- Closes the front above a robot's upper compartment, and carries two door locks and a camera.
- Datum: cabinet middle at floor level; front is −y.
- Sits on a 20 mm tube, top at z 935, centre y −160, with M4 threads at x ±70.
- Shut doors have their inner face at y −243. The compartment roof is at z 888, the lid's underside at z 941.
- The lid's front rim, inner face y −243, is screwed to it with M4 at x 0 and ±186, z 929.
- Locks, 30 × 20 × 16 mm: vertical bolts at x ±71, y −220, tips at z 881. Each is held by two M3 screws at z 913, y −215 and −225, in a face at x ±80.
- Each bolt reaches 5 mm into a box section on the door, top at z 886, which pulls it forward with up to 380 N.
- Camera: lens at x 0, z 907; M3 screws at x ±43, z 901.
- The doorway's corner sheets turn back at 45° and end at z 898; it carries them on above. M3 screws at x ±194, z 915, and the slits beside them are only for looks.
- 60 a year; visible when the doors open.

The camera wants an upright face, the tube a level seat and the locks two vertical ones. One folded sheet gives all of them: 2 mm 5052-H32, laser-cut, bent and powder coated.

The face stands at y −237, behind the doors, and has a 25 × 26 mm window for the camera. The top runs back over the tube at z 937, so screw heads still pass under the lid. Pressed-in standoffs bridge the 6 mm to the lid's rim. Their 7.1 mm holes end only 0.45 mm short of the front bend, which would pull them out of round. So the laser cuts them at 4 mm, and they are opened to 7.1 mm after bending. The model shows the finished holes, so the flat pattern taken from it gets 4 mm ones instead.

The lock seats are tabs, turned down out of the top sheet. They lie parallel to the pull, so the sheet takes it in its plane, and they widen toward the top.

The tight spot is the M3 holes. The bolt's contact is about 29 mm below screws only 10 mm apart, so 380 N becomes about 1.1 kN on each, or 190 MPa bearing pressure in the sheet. That needs a pull test.

The part in OpenSCAD (millimetres):

```openscad
// Lintel. Two tabs, turned down out of its top, carry the upper doors' catches.

$fn = 96;
eps = 0.01;

SKIN = 2;  // thickness of the painted sheets
SEAM = 2;  // width of the slits, one thickness
CLEAR_3 = 3.4;  // clearance holes, ISO 273
CLEAR_4 = 4.5;
CLINCH_3 = 4.2;  // shank of self-clinching nuts
BARREL_4 = 7.1;  // of self-clinching standoffs
CAB_Y = 245;
RIM_Z = 921;
RIM_SCREW_Z = 929;
TUBE = 20;
TUBE_WALL = 1.5;
FRAME_Y = 160;
FRAME_TOP = 935;
RAIL_FRONT = 237;  // face of the rails behind the doors
RAIL_X = 210;
RAIL_WING = 50;
ROOF_Z = 888;
LINTEL_SEAM = 202;
LINTEL_END_SCREW = [194, 915];
JAMB_TOP = 898;
EYE = [25, 26];  // camera window in the lintel
EYE_Z = 907;
EYE_SCREWS = 43;
SPINE_X = 71;
SPINE_T = 5;
RIB = [15, 25];  // a box section on the door's back, and its ends; the lock's bolt drops into its open top
RIB_Z = [653, 886];
LOCK = [30, 20, 16];
LOCK_AXIS = 9;
LOCK_HOLES = [[6, 0], [24, -5], [24, 5]];
BOLT_S = 8;
BOLT_OUT = 8;
BOLT_BITE = 5;
CATCH_X = SPINE_X + LOCK_AXIS;
CATCH_Z = RIB_Z[1] + BOLT_OUT - BOLT_BITE;
CATCH_PLAY = 1.5;
CATCH_Y = SKIN + SPINE_T - CAB_Y + RIB[1] - TUBE_WALL - CATCH_PLAY - BOLT_S / 2;

BEND = 2 * SKIN;  // outside radius of the bends; the inside radius is one thickness
NOTCH = BEND + SKIN / 2;  // depth of the reliefs where a bend ends in the sheet

CATCH_TAB = [CATCH_Y - LOCK[1] / 2, CATCH_Y + LOCK[1] / 2 + 4];

top = FRAME_TOP + SKIN;
wing = [JAMB_TOP + 1, FRAME_TOP - 4];
x = RAIL_X - 3;
rear = TUBE / 2 - FRAME_Y;
root = -TUBE / 2 - FRAME_Y - 4;
foot = CATCH_Z + LOCK_HOLES[1][0] - 6;
window = CATCH_X - (top - foot);

function arc(centre, r, start, end, steps = 24) =
    [for (k = [0 : steps]) let (a = start + (end - start) * k / steps) centre + r * [cos(a), sin(a)]];

module both() {
    children();
    mirror([1, 0, 0]) children();
}

// Section of a sheet bent square, with its outer corner at the origin
module angle_section(down, along) {
    centre = [BEND, -BEND];
    polygon(concat(
        [[0, -down]],
        arc(centre, BEND, 180, 90),
        [[along, 0], [along, -SKIN]],
        arc(centre, BEND - SKIN, 90, 180),
        [[SKIN, -down]]
    ));
}

// Opening that the right tab leaves in the top, with the reliefs of its bend
module tab_window() {
    front = -RAIL_FRONT - 1;
    translate([0, 0, top - BEND])
        linear_extrude(BEND + 1)
            polygon([
                [window, front], [window, root + SKIN],
                [CATCH_X, root + SKIN], [CATCH_X, root + 2 * SKIN],
                [CATCH_X + NOTCH, root + 2 * SKIN], [CATCH_X + NOTCH, root],
                [CATCH_X + BEND, root], [CATCH_X + BEND, CATCH_TAB[0]],
                [CATCH_X + NOTCH, CATCH_TAB[0]], [CATCH_X + NOTCH, front]
            ]);
}

module tab() {
    intersection() {
        rotate([90, 0, 0])
            linear_extrude(RAIL_FRONT)
                translate([CATCH_X, top])
                    angle_section(top - foot + 1, BEND + SKIN);
        rotate([90, 0, 90])
            linear_extrude(RAIL_X)
                polygon([
                    [CATCH_TAB[0], top + 1], [CATCH_TAB[0], foot], [CATCH_TAB[1], foot],
                    [root, top - 5 * SKIN], [root, top + 1]
                ]);
    }
}

// Flange at the right end of the rail, bent back by 45 degrees
module rail_wing() {
    centre = [RAIL_X - BEND * tan(22.5), BEND - RAIL_FRONT];
    tip = [RAIL_X, -RAIL_FRONT] + RAIL_WING * [cos(45), sin(45)];
    translate([0, 0, wing[0]])
        linear_extrude(wing[1] - wing[0])
            polygon(concat(
                [[x - SKIN, -RAIL_FRONT]],
                arc(centre, BEND, -90, -45, 12),
                [tip, tip + SKIN * [-sin(45), cos(45)]],
                arc(centre, BEND - SKIN, -45, -90, 12),
                [[x - SKIN, SKIN - RAIL_FRONT]]
            ));
}

module sheet() {
    difference() {
        rotate([90, 0, 90])
            linear_extrude(2 * x, center = true)
                translate([-RAIL_FRONT, top])
                    angle_section(top - ROOF_Z, rear + RAIL_FRONT);
        both() tab_window();
    }
    both() {
        tab();
        rail_wing();
    }
}

// Places a cutter on the face of the rail
module on_rail(u, v) {
    translate([u, -RAIL_FRONT, v]) rotate([90, 0, 0]) children();
}

module drill(diameter, depth = 7) {
    cylinder(d = diameter, h = 2 * depth, center = true);
}

difference() {
    sheet();

    // catch screws
    both()
        for (hole = [LOCK_HOLES[1], LOCK_HOLES[2]])
            translate([CATCH_X, CATCH_Y + hole[1], CATCH_Z + hole[0]])
                rotate([0, 90, 0]) drill(CLEAR_3);

    // camera window and its screws
    on_rail(0, EYE_Z) cube([EYE[0], EYE[1], 10], center = true);
    both() on_rail(EYE_SCREWS, EYE_Z - 6) drill(CLEAR_3);

    // brow screws
    for (u = [-186, 0, 186])
        on_rail(u, RIM_SCREW_Z) drill(BARREL_4);  // laser-cut at 4, and opened to this size after bending

    // lintel screws
    both() translate([70, -FRAME_Y, top]) drill(CLEAR_4);
    both() on_rail(LINTEL_END_SCREW[0], LINTEL_END_SCREW[1]) drill(CLINCH_3);

    // slits
    both()
        hull()
            for (z = [wing[0], RIM_Z])
                on_rail(LINTEL_SEAM, z) drill(SEAM, 5);
}
```
